The stored-energy drive of our breaker needs a roller in three places, and I want one size for all: at the knee of the toggle, and at each end of the rocker that compresses the closing spring.

Every roller turns on an 8 mm pin between two plates 8.4 apart. The first two run on cams 8 wide. The third is pressed by the flat end of the spring's plunger, also 8 wide, with 2.0 kN. That is the highest load worked out so far; what a short circuit puts on the knee is still open.

The diameter is yours, and the cams will be cut to suit it. Note, though, that the pins come within 25 of the cam shaft's axis, and the shaft is a hexagon 22 across its corners.

The rollers are greased, work indoors, and see the full load at each operation. 6,000 a year.

A flat plunger on a small roller makes a narrow line of contact, and that decides the material. With 2.0 kN on 7.4 of length and a radius of 9, the pressure is 0.418 x √(2,000 x 210,000 / (7.4 x 9)) = 1,050 MPa. Soft steel would be dented, so the roller is 16MnCr5, case-hardened to 60 HRC and 0.8 deep. The wall is 5, which leaves a tough core between the hard skins.

The diameter is 18. At the closest point that leaves 25 - 9 - 11 = 5 of cam between roller and shaft; a larger roller would thin the cam there.

It is turned from bar, 8 long, so it has 0.2 of play at each side between the plates and covers the cam's full width. The 8.05 bore runs on the pin without a bush. Bore and tread are ground after hardening, to remove distortion. Small chamfers of 0.3 break the edges.

The knee's load in a short circuit remains to be checked.

The model, in OpenSCAD:

```openscad
// Cam roller.

$fn = 96;

CAM_T = 8;
CAM_ROLLER_R = 9;
BORE_D = 8.05;
EDGE = 0.3;

// A turned disc along z, centred on the origin, with both ends chamfered.
module turned(r, length, edge) {
    rotate_extrude()
        polygon([
            [0, -length / 2],
            [r - edge, -length / 2],
            [r, -length / 2 + edge],
            [r, length / 2 - edge],
            [r - edge, length / 2],
            [0, length / 2]
        ]);
}

difference() {
    turned(CAM_ROLLER_R, CAM_T, EDGE);
    cylinder(d = BORE_D, h = 2 * CAM_T, center = true);
}
```
